Eight UV lamps stand round a column, held at their ends only. We want one piece part-way up that stops them swinging when the robot crosses a sill. Build rate: 300 a year.

The column's axis is the datum. The column is an octagon, 202 across flats; as an extrusion its size varies by a few tenths. The lamps stand at 120 radius, one before each flat. Each runs in a soft liner that snaps into a 25 hole and has a groove 3.15 wide for the edge.

Four clips on alternate flats offer M3 threads, 15 out from the flat and 28 to one side of its middle.

The lamps together weigh 1.6 kg; allow 50 N sideways. The part sits in full 254 nm light and in the lamps' heat, and it should waste as little light as possible.

Constant UV-C would break down most plastics and a painted surface, so the part is bare stainless steel 304. It is laser cut in one flat piece, and its bare surface sends some light back into the room. The liners' 3.15 groove settles the thickness at 3.

The disc is 280 across, which leaves 7.5 of rim outside each 25 hole. The opening in the middle is an octagon, 206 across flats, so it passes the column with 2 all round. Between that opening and a lamp hole 4.5 remains.

I don't let the column centre the disc, because its size varies. Instead the four screws pass through radial slots with 2 of travel. Each slot guides the disc sideways and gives way outwards, so together the four centre it whatever the column measures.

The model, in FreeCAD:

```python
"""Steady. Passes clear over the column; four radial slots centre it on its clips, whatever the extrusion's size."""

import math

import FreeCAD as App
import Part
from FreeCAD import Vector

LAMPS = 8
LAMP_R = 120
COLUMN_FLAT = 101
STEADY_T, STEADY_R, STEADY_GAP = 3, 140, 2
CLIP_Y = 28
CLIP_HOLE = 15
LINER_SEAT = 25


def octagon(flat):
    r = flat / math.cos(math.pi / LAMPS)
    angles = [(2 * i + 1) * math.pi / LAMPS for i in range(LAMPS)]
    points = [Vector(r * math.cos(a), r * math.sin(a), 0) for a in angles]
    return Part.Face(Part.makePolygon(points + points[:1]))


def slot(x, y, length, width):
    h, r = length / 2, width / 2
    a, b = Vector(x - h, y - r, 0), Vector(x + h, y - r, 0)
    c, d = Vector(x + h, y + r, 0), Vector(x - h, y + r, 0)
    return Part.Face(Part.Wire([
        Part.LineSegment(a, b).toShape(),
        Part.Arc(b, Vector(x + h + r, y, 0), c).toShape(),
        Part.LineSegment(c, d).toShape(),
        Part.Arc(d, Vector(x - h - r, y, 0), a).toShape(),
    ]))


STEADY_CLIPS = (45, 135, 225, 315)

up = Vector(0, 0, STEADY_T)
cuts = [octagon(COLUMN_FLAT + STEADY_GAP).extrude(up)]

for i in range(LAMPS):
    a = 2 * math.pi * i / LAMPS
    centre = Vector(LAMP_R * math.cos(a), LAMP_R * math.sin(a), 0)
    cuts.append(Part.makeCylinder(LINER_SEAT / 2, STEADY_T, centre))

clip_slot = slot(COLUMN_FLAT + CLIP_HOLE, CLIP_Y, STEADY_GAP, 3.4).extrude(up)
for turn in STEADY_CLIPS:
    cuts.append(clip_slot.rotated(Vector(0, 0, 0), Vector(0, 0, 1), turn))

result = Part.makeCylinder(STEADY_R, STEADY_T).cut(cuts)
Part.show(result)
```
